In a gripper's gear train, a cup with rubber blocks drives the central shaft through this hub. Datum: shaft axis; z = 0 at the hub's lower end.

- Torque: 10 Nm at peak, both ways, at up to 94 rpm.
- Shaft: a 6.27 mm square, its corners turned to 7.7 mm, from z = 0 to 6.5. A 6 mm journal continues above; below, an 8 mm journal ends in the shoulder on which the hub stands.
- Below z = 0, across a gap of 0.3 mm, lies a ball bearing. Its inner ring is 10.6 mm across; the outer ring starts at 11 mm and must not be touched.
- Cup: entry bore 43 mm from z = 2.7 to 6.7; then three pockets between radius 8 and 21.5, up to z = 18.7, parted by 4 mm ribs every 120°. The cup rests on the hub's face at z = 6.7.
- Six blocks, two in each pocket, lie from z = 8.7 to 18.7, glued to the ribs. Before assembly each pair leaves a gap of about 3.1 mm; the hub must push between them.
- Greased, enclosed. 400 a year.

The small square decides the material. With its corners turned off, each flat bears on about 2.2 x 6.5 mm, 1.5 mm from the axis. At 10 Nm that is 1.7 kN a flat and some 115 MPa on average, twice that at the edge, reversing. Pre-hardened 42CrMo4 bears it without a later hardening that could distort the bore, which is broached to 6.3 mm for a push fit.

The hub is turned, and three claws are milled from its face, midway between the cup's ribs. Each is 4 mm thick and 11.5 mm high, and reaches from radius 9 to 20.5, 1 mm clear of the cup on both sides. At its root a claw sees at most 226 N x 6.75 mm / 30.7 mm³ = 50 MPa, with the blocks bearing right up to its tip. The claws end 0.5 mm short of the pocket floor. Square tips would catch on the blocks, which overlap a claw by some 0.45 mm on each side, so each tip has a 0.9 mm chamfer all round. That leaves it 2.2 mm wide where it enters the gap of about 3.1 mm. The chamfer stays below the 1 mm radius of the claw's corners, round which it runs.

The 42 mm flange turns inside the cup's entry bore. A 10.4 mm boss, 1.2 mm high, stands on the shaft's shoulder, 0.3 mm clear of the bearing's inner ring, and keeps the flange 1.5 mm off the outer ring.

The part in OpenSCAD (millimetres):

```openscad
// Claw hub.

$fn = 96;

HUB_SQUARE = 6.3;
CLAW_HUB = [[10.4, 1.2], [42, 17]];  // diameter and length of each step
CLAW_W = 4;
CLAW_H = 11.5;
CUP_BOSS_R = 8;
CUP_WALL_R = 21.5;
CLAW_LEAD = 0.9;  // leads each tip in between two blocks; less than the claws' corner radius
CLAW_CORNER_R = 1;
EDGE = 0.3;       // chamfer of the turned corners

eps = 0.01;
shoulder = CLAW_HUB[0][1];
height = shoulder + CLAW_HUB[1][1];
claw_base = height - CLAW_H;

// The turned disc with its collar, up to the foot of the claws.
module disc() {
    collar_r = CLAW_HUB[0][0] / 2;
    disc_r = CLAW_HUB[1][0] / 2;
    rotate_extrude()
        polygon([
            [0, 0],
            [collar_r - EDGE, 0],
            [collar_r, EDGE],
            [collar_r, shoulder],
            [disc_r - EDGE, shoulder],
            [disc_r, shoulder + EDGE],
            [disc_r, claw_base],
            [0, claw_base]
        ]);
}

// A claw along x, with rounded corners and a chamfered tip.
module claw() {
    x = (CUP_WALL_R - CUP_BOSS_R - 2) / 2 - CLAW_CORNER_R;
    y = CLAW_W / 2 - CLAW_CORNER_R;
    hull()
        for (i = [-1, 1], j = [-1, 1])
            translate([i * x, j * y, 0]) {
                translate([0, 0, -eps])
                    cylinder(r = CLAW_CORNER_R, h = CLAW_H - CLAW_LEAD + eps);
                translate([0, 0, CLAW_H - CLAW_LEAD])
                    cylinder(r1 = CLAW_CORNER_R, r2 = CLAW_CORNER_R - CLAW_LEAD, h = CLAW_LEAD);
            }
}

difference() {
    union() {
        disc();
        for (a = [60, 180, 300])
            rotate([0, 0, a])
                translate([(CUP_BOSS_R + CUP_WALL_R) / 2, 0, claw_base])
                    claw();
    }
    translate([-HUB_SQUARE / 2, -HUB_SQUARE / 2, -eps])
        cube([HUB_SQUARE, HUB_SQUARE, height + 2 * eps]);
}
```
